The wrist of a robot arm is bent by a servo motor that lies across the forearm, 180 mm behind the wrist, and this piece fixes that motor in the forearm's side. With the motor's centre as datum and x toward the wrist, the forearm offers a milled pocket 50 mm long and 80 high, with M4 threads at (±12, ±31); the motor is 40 mm square, with a 30 mm pilot and two M4 screws on a 46 mm circle at 135° and 315°, and hangs through the gap between the pocket's upper and lower lands. Its belt pulls about 100 N along x and needs 2 mm of adjustment either way; 300 a year.

A plain rectangle does this job: 44 × 76 mm, with 4 mm corners. In the 50 mm pocket it has 3 mm to spare at each end, so the full 2 mm of belt adjustment is usable.

The four fixing holes are slots along x, 4.5 mm wide with 4 mm of travel. Thick hardened washers, 10 mm across, bridge them. A washer reaches 36 mm from the centre, and the plate's edge lies at 38.

The material is S235 steel, 5 mm thick, because the motor's two M4 screws thread straight into it. The laser leaves the pilot hole 2 mm small, and milling brings it to 30 mm together with threads and slots. The plate is blackened.

Screws and washers are reached from outside, so the belt can be tensioned with only the cover off.

CAD program (FreeCAD, mm):

```python
"""J5 motor plate."""

import math
import FreeCAD as App
import Part
from FreeCAD import Vector


def circle_of(d, count, start=0, x=0, y=0):
    return at_angles(d, [start + k * 360 / count for k in range(count)], x, y)


def at_angles(d, angles, x=0, y=0):
    return [(x + d / 2 * math.cos(math.radians(a)), y + d / 2 * math.sin(math.radians(a))) for a in angles]


CLEARANCE = {3: 3.4, 4: 4.5, 5: 5.5, 6: 6.6, 8: 9}
LEAD_IN = 0.4


def drilled(x, y, d, depth):
    return Part.makeCylinder(d / 2, depth + 2, Vector(x, y, -1))


def slot(ends, d, depth):
    a, b = [Vector(x, y, -1) for x, y in ends]
    along = (b - a).normalize()
    side = Vector(-along.y, along.x, 0) * (d / 2)
    tip = along * (d / 2)
    outline = Part.Wire([
        Part.LineSegment(a - side, b - side).toShape(),
        Part.Arc(b - side, b + tip, b + side).toShape(),
        Part.LineSegment(b + side, a + side).toShape(),
        Part.Arc(a + side, a - tip, a - side).toShape(),
    ])
    return Part.Face(outline).extrude(Vector(0, 0, depth + 2))


def seat(part, d, depth, lead=LEAD_IN):
    """A fitted bore with a lead-in."""
    bored = part.cut(drilled(0, 0, d, depth))
    rim = [e for e in bored.Edges
           if isinstance(e.Curve, Part.Circle)
           and abs(e.Curve.Radius - d / 2) < 1e-4
           and abs(e.CenterOfMass.z) < 1e-4]
    return bored.makeChamfer(lead, rim)


MOTOR_PILOT = 30
MOTOR_PCD = 46
MOTOR_HOLES = 2
MOTOR_SCREW = 4
MOTOR_TURN = 90

J5_PLATE_W = 44
J5_PLATE_L = 76
J5_PLATE_T = 5
J5_PLATE_SLOTS = [(x, z) for x in (-12, 12) for z in (-31, 31)]
J5_PLATE_SCREW = 4

BELT_TAKE_UP = 4


def plate_blank():
    """A motor plate as the laser leaves it."""
    plate = Part.makeBox(J5_PLATE_W, J5_PLATE_L, J5_PLATE_T, Vector(-J5_PLATE_W / 2, -J5_PLATE_L / 2, 0))
    corners = [e for e in plate.Edges if abs(e.BoundBox.ZLength - J5_PLATE_T) < 1e-3]
    plate = plate.makeFillet(4, corners)
    return plate.cut(drilled(0, 0, MOTOR_PILOT - 2, J5_PLATE_T))


blank = plate_blank()

# motor pilot
piece = seat(blank, MOTOR_PILOT, J5_PLATE_T)

# take-up slots
cuts = [slot(circle_of(BELT_TAKE_UP, 2, 0, *p), CLEARANCE[J5_PLATE_SCREW], J5_PLATE_T) for p in J5_PLATE_SLOTS]

# motor screws
cuts += [drilled(x, y, MOTOR_SCREW, J5_PLATE_T) for x, y in circle_of(MOTOR_PCD, MOTOR_HOLES, 45 + MOTOR_TURN)]

result = piece.cut(cuts)
Part.show(result)
```
